Near the tip of each wing of a survey drone, 1,130 mm from the middle, a rib must hold the thin skins to their section, which is 13 % thick and runs flat about 1.2 mm below the chord line. Measured aft from the root's leading edge, the section runs here from x = 45 to 218 mm; a rear spar of 7.9 mm passes at x = 150, 9.3 mm above the chord line, a web closes the wing at x = 162, stringers 2 mm thick and 4 mm deep, notched 1 mm for the rib, lie inside the lower skin at x = 66, 91, 116 and 139 and inside the upper one at x = 68, 91, 116 and 138, and a 2 mm strip lies 2.2 to 10.2 mm behind the leading edge. The skins are 0.9 mm thick, a banked turn loads the rib with about 7 N, and 200 are needed a year.

With 7 N to carry, the rib's real job is accuracy: it sets the skins' shape and the stringers' places. Laser-cut plywood, 3 mm thick, gives every notch in one cut and glues well.

The outline lies 1.09 mm under the surface, which is the skin plus a 0.19 mm bead of glue. It is taken at the rib's outboard face, where the tapering wing is thinnest, so no edge stands proud.

Eight notches, 2.2 mm wide and about 3.1 mm deep, take the stringers. With the stringers' own 1 mm notches they lock the rib along the span. The nose is slotted for the leading-edge strip, and the rib stops 0.1 mm short of the web.

The spar's hole is 8.2 mm. A slot 40 mm long and about 9.5 mm high lightens the middle and still leaves some 2.4 mm of wood under the notches.

The model, in CadQuery:

```python
"""Outer rib E. It lies flat: x runs aft from the root's leading edge, y up from the chord line, z through the plywood."""

import math
import cadquery as cq

BOND = 0.2  # glue line, and the play of printed seats
PLY = 3
CHORD = 224
WING_FOIL = (0.13, 0.06, 1.2)  # thickness and camber as shares of the chord, depth of the flat underside
EDGE = 0.9  # half the thickness of a trailing edge
SKIN = 0.9
INSIDE = SKIN + 0.19  # ribs lie this far under the surface, on a bead of glue
JOINT_Y = 553  # the outer panel comes off here
TIP_Y = 1218  # the tip cap begins
SPIGOT = 8  # of the saddle and the caps, under the skins
WING_PLAN = [(JOINT_Y, 0, CHORD), (750, 13, CHORD), (900, 24, CHORD), (1050, 37, 222), (1150, 48, 217), (TIP_Y, 60, 211)]
REAR_SPAR = (150, 9.3)  # x and z
REAR_TUBE = 7.9  # ground to slide in the centre tube
OUTER_RIB_Y = [670, 750, 960, 1045, 1130]
RIB_SLOT = (97, 137, 6.6)  # lightening slot ahead of the rear spar: x from, to, depth under the skins
AILERON_Y = (593, 884.5, TIP_Y)  # inner end, middle hinge, outer end
END_GAP = 1.5
COVE_X = 162  # front of the plywood web that closes the wing ahead of the aileron
SERVO_BAY_Y = (818, 886)
STRINGER = (2, 4, 1)  # plywood: thickness, depth, and the notch in it that sets each rib's place
STRINGER_BOND = 0.19  # glue line under the skins
NOSE_STRIP = (2.2, 10.2, 4.5)  # backs the seam in a leading edge: from and to behind it; the ribs begin
STRINGERS_X = (40, 66, 91, 116, 139)
BUTT = BOND / 2
SPAN = (AILERON_Y[0] - END_GAP + BUTT, TIP_Y - SPIGOT - BUTT)
OUTER_RUNS = [*((side, x, SPAN[0], end) for side in (1, -1) for x, end in zip(STRINGERS_X, (SERVO_BAY_Y[1], OUTER_RIB_Y[-1] + PLY / 2, SPAN[1]))),
              *((1, x, *SPAN) for x in STRINGERS_X[3:]),
              *((-1, x, *span) for x in STRINGERS_X[3:] for span in ((SPAN[0], SERVO_BAY_Y[0] - BUTT), (SERVO_BAY_Y[1] + BUTT, SPAN[1])))]
SIDES = (-1, 1)  # lower, upper


def between(rows, x):
    """The row of a table at x, on curves that pass through its rows and never overshoot them."""
    steps = [b[0] - a[0] for a, b in zip(rows, rows[1:])]
    rates = [[(v - u) / h for u, v in zip(a, b)] for a, b, h in zip(rows, rows[1:], steps)]
    slopes = [rates[0], *([2 * p * q / (p + q) if p * q > 0 else 0 for p, q in zip(a, b)] for a, b in zip(rates, rates[1:])), rates[-1]]
    k = min(max(sum(r[0] <= x for r in rows) - 1, 0), len(steps) - 1)
    h, t = steps[k], (x - rows[k][0]) / steps[k]
    return [(1 + 2 * t) * (1 - t) ** 2 * a + t * (1 - t) ** 2 * h * p + t * t * (3 - 2 * t) * b + t * t * (t - 1) * h * q
            for a, b, p, q in zip(rows[k], rows[k + 1], slopes[k], slopes[k + 1])][1:]


def spaced(a, b, count):
    return [a + (b - a) * k / (count - 1) for k in range(count)]


def foil_z(u, chord, foil, side):
    """Height of a four-digit section's upper (1) or lower (-1) face at the share u of its chord; the camber peaks at 0.4."""
    thick, camber, flat = foil
    half = 5 * thick * (0.2969 * math.sqrt(u) - 0.126 * u - 0.3516 * u ** 2 + 0.2843 * u ** 3 - 0.1036 * u ** 4)
    mean = camber * ((0.8 * u - u * u) / 0.16 if u < 0.4 else (0.2 + 0.8 * u - u * u) / 0.36)
    if side < 0:  # behind the nose the underside runs out flat
        return -(max((half - mean) * chord, 0) ** 3 + (flat * math.tanh(8 * u)) ** 3) ** (1 / 3)
    return (mean + half) * chord + EDGE * u


def foil_points(lead, trail, foil, side, wall, until):
    """Points (x, z) along one face of a section from its nose to x = until, a wall's thickness inside it."""
    chord, points = trail - lead, []
    for t in spaced(0, math.pi / 2, 17):
        u = (1 - math.cos(t)) * (until - lead) / chord
        slope = math.atan2(foil_z(u + 1e-7, chord, foil, side) - foil_z(u, chord, foil, side), 1e-7 * chord) if t else side * math.pi / 2
        fade = 1 - (2 * t / math.pi) ** 8  # the last point keeps its x
        points.append((lead + u * chord + side * wall * math.sin(slope) * fade, foil_z(u, chord, foil, side) - side * wall * math.cos(slope)))
    return points


def wing_plan(y):
    """Leading and trailing edge of the outer wing at y."""
    return between(WING_PLAN, y)


def wing_z(x, y, side):
    lead, trail = wing_plan(y)
    return foil_z((x - lead) / (trail - lead), trail - lead, WING_FOIL, side)


def stringer_line(side, x, y0, y1):
    """In a rib's plane: the skin's point at x halfway along a stringer, the way out square to it, and how far out the stringer's edge lies at any y."""
    middle = (y0 + y1) / 2
    point = cq.Vector(x, wing_z(x, middle, side))
    out = cq.Vector(wing_z(x - 1, middle, side) - wing_z(x + 1, middle, side), 2).normalized() * side

    def edge(y):
        reach = 0
        for _ in range(4):
            reach += (wing_z(x + reach * out.x, y, side) - point.y - reach * out.y) * out.y
        return reach - SKIN - STRINGER_BOND

    return point, out, edge


def rib_notches(y):
    """Outlines of what a rib at y gives up to the stringers and to the strip in its leading edge, in the XY plane."""
    thick, deep, notch = STRINGER
    half, lead = thick / 2 + BUTT, wing_plan(y)[0]
    right = [(lead - 2, 9), (lead + NOSE_STRIP[2], 9), (lead + NOSE_STRIP[2], half), (lead + NOSE_STRIP[1] + 0.4, half)]
    outlines = [[*right, *((x, -z) for x, z in right[::-1])]]
    for side, x, y0, y1 in OUTER_RUNS:
        if y0 < y < y1:
            point, out, edge = stringer_line(side, x, y0, y1)
            floor = edge(y) - deep + notch - BUTT
            corners = [(-half, floor), (half, floor), (half, floor + 8), (-half, floor + 8)]
            outlines.append([(point.x + out.x * v + out.y * u, point.y + out.y * v - out.x * u) for u, v in corners])
    return outlines


y = OUTER_RIB_Y[4]

# the outline is taken where the panel is thinnest over the rib's thickness
upper, lower = (foil_points(*wing_plan(y + PLY / 2), WING_FOIL, side, INSIDE, COVE_X - BOND / 2) for side in (1, -1))
rib = (
    cq.Workplane("XY")
    .spline(upper, parameters=list(range(len(upper))))
    .lineTo(*lower[-1])
    .spline(lower, parameters=list(range(len(lower))))
    .wire()
    .moveTo(*REAR_SPAR)
    .circle((round(REAR_TUBE) + BOND) / 2)
    .extrude(PLY)
)

# lightening slot ahead of the rear spar
x0, x1, margin = RIB_SLOT
low, top = (wing_z((x0 + x1) / 2, y, side) - side * margin for side in SIDES)
slot = (
    cq.Workplane("XY", origin=((x0 + x1) / 2, (low + top) / 2, 0))
    .rect(x1 - x0, top - low)
    .extrude(PLY)
    .edges("|Z")
    .fillet((top - low) / 2 - 0.5)
)
rib = rib.cut(slot)

for outline in rib_notches(y):
    rib = rib.cut(cq.Workplane("XY").polyline(outline).close().extrude(PLY))

result = rib
```
